Design the plate that closes each end of a robot's chassis; 20 a year. Datum: robot's middle, y towards that end.

- A 25 mm cross tube is welded on top, y 172.5 to 197.5.
- Castors below: swivels at (±190, 236), plates 77 x 67, four M8 on 61.5 x 51.5 round a 40 mm hole, wheel contact 30 off the swivel. Worst load 360 N each.
- Floor sensors, M12: (±256, 294).
- Two bumper guides below, at x ±88. M5 screws sit at x offsets -19 and +19, 39 behind the guide's face, and at -19, 69 behind. The faces lie at y 305 in front, 292 at the rear. The guides are 80 long. A child may step on the front bumper bar's end: 200 N down at (±243, 341).
- Front only: M18 tag reader (0, 229); M5 for a bracket (±42, 263) and battery tray (±36, 205).
- Cable grommets for 18 mm holes: (±131, 222), (±44, 230).

All M5 screws come from below, with no room for nuts. The cover's inside lies at x ±285 and y 316, with 45 mm corner radii.

One pattern can serve both ends if it carries both sets of bumper holes and the front's extras. That costs a few more laser cuts and saves a second drawing and mix-ups of the two ends at the weld jig. The plate could still be welded upside down, which puts each guide's third hole 38 mm off. A 4 mm pin in the jig at (69, 236) prevents that, since a plate the wrong way up has no hole there.

I choose 5 mm S235. With a castor's wheel swung outward, 360 N acts 56 mm from the inner bolt row. Over the castor plate's 77 mm width, less two 9 mm holes, that is about 80 MPa. Plate of 3 mm would reach about 230, at the edge of yielding. A step on the front bar's end is worse. It pulls the nearer guide down with 200 x 331 / 176 = 376 N, 116 mm out from the guide's inner end at y 225. Between the grommet holes, less one M5 hole, 64 mm of plate carry this at about 164 MPa. S235 yields at 235, so 5 mm holds, but 4 mm would reach about 256. The 5 mm also gives M5 six threads, so 16 tapped holes replace nuts.

The plate is laser-cut flat, 536 mm wide. It is 234 mm to each side at the tube, and two ears reach out to the floor sensors in the corners, rounded at 12 mm to clear the cover. Between the ears the edge steps back to y 276. Threads are cut after welding, so heat and spatter can't spoil them.

CAD program (CadQuery, mm):

```python
"""End plate. It takes two castors, two floor sensors and either bumper; the front one takes the battery tray, the tag reader and a bracket too."""

import cadquery as cq

SIDES = ENDS = (1, -1)  # left, right; rear, front
CORNERS = [(s, e) for s in SIDES for e in ENDS]
BASE_FRONT = -334
BASE_BACK = 321
TUBE = 25
PLATE_T = 5
CASTOR_X = 190
CASTOR_Y = 236
CASTOR_HOLES = (61.5, 51.5)
CROSS_Y = 185
PLATE_HALF = 234
PLATE_END = 276
CROSS_IN = CROSS_Y - TUBE / 2
TRAY_SCREWS = [(s * 36, -205) for s in SIDES]
GUIDE_SCREW_X = 42
BRACKET_SCREW_Y = 263
READER_Y = 229
CABLE_WAYS = ((131, 222), (44, 230))
GROMMET_D = 18
DROP_X = 256
DROP_Y = 294
DROP_EAR = 12
BUMPER_PROUD = 29
BUMPER_NOSE = 14
BUMPER_TRAVEL = 28
CARRIER = (20, 16)
SLIDER_X = 88
GUIDE_SCREWS = ((-19, -39), (19, -39), (-19, -69))
BUMPER_Y = {e: face + BUMPER_PROUD - BUMPER_NOSE - CARRIER[1] for e, face in ((1, BASE_BACK), (-1, -BASE_FRONT))}  # from the middle to the carrier's back
BLOCK_Y = {e: y - BUMPER_TRAVEL for e, y in BUMPER_Y.items()}  # to the guide blocks' faces, which end the stroke
CLEAR = {3: 3.4, 4: 4.5, 5: 5.5, 6: 6.6, 8: 9, 10: 11}


def mirrored(*half):
    """A polygon's corners from those of its right half."""
    return [*half, *[(-x, y) for x, y in half[::-1]]]


CASTOR_BOLTS = [(s * CASTOR_HOLES[0] / 2, e * CASTOR_HOLES[1] / 2) for s, e in CORNERS]
END_PLATE_M5 = [(s * SLIDER_X + x, face + y) for face in BLOCK_Y.values() for s in SIDES for x, y in GUIDE_SCREWS] + [(s * GUIDE_SCREW_X, BRACKET_SCREW_Y) for s in SIDES] + [(x, -y) for x, y in TRAY_SCREWS]
GROMMETS = [(s * x, y) for s in SIDES for x, y in CABLE_WAYS]

outer, inner, tip = DROP_X + DROP_EAR, DROP_X - DROP_EAR - 4, DROP_Y + DROP_EAR
plate = (
    cq.Workplane("XY", origin=(0, 0, PLATE_T))
    .polyline(mirrored((PLATE_HALF, CROSS_IN), (PLATE_HALF, PLATE_END - outer + PLATE_HALF), (outer, PLATE_END), (outer, tip), (inner, tip), (inner - tip + PLATE_END, PLATE_END)))
    .close()
    .extrude(-PLATE_T)
)
# all corners but the two at the cross tube and the ears' outer tips
plate = plate.edges("|Z").edges("not(<Y or (>Y and (<X or >X)))").fillet(10)
plate = plate.edges("|Z").edges("<X or >X").edges(">Y").fillet(DROP_EAR)

plate = (
    plate
    .pushPoints([(s * CASTOR_X + x, CASTOR_Y + y) for s in SIDES for x, y in CASTOR_BOLTS]).hole(CLEAR[8])
    .pushPoints([(s * CASTOR_X, CASTOR_Y) for s in SIDES]).hole(40)
    .pushPoints([(0, READER_Y)]).hole(18.5)
    .pushPoints([(s * DROP_X, DROP_Y) for s in SIDES]).hole(12.5)
    .pushPoints(GROMMETS).hole(GROMMET_D)
    .pushPoints(END_PLATE_M5).hole(5)  # tapped
)

result = plate
```
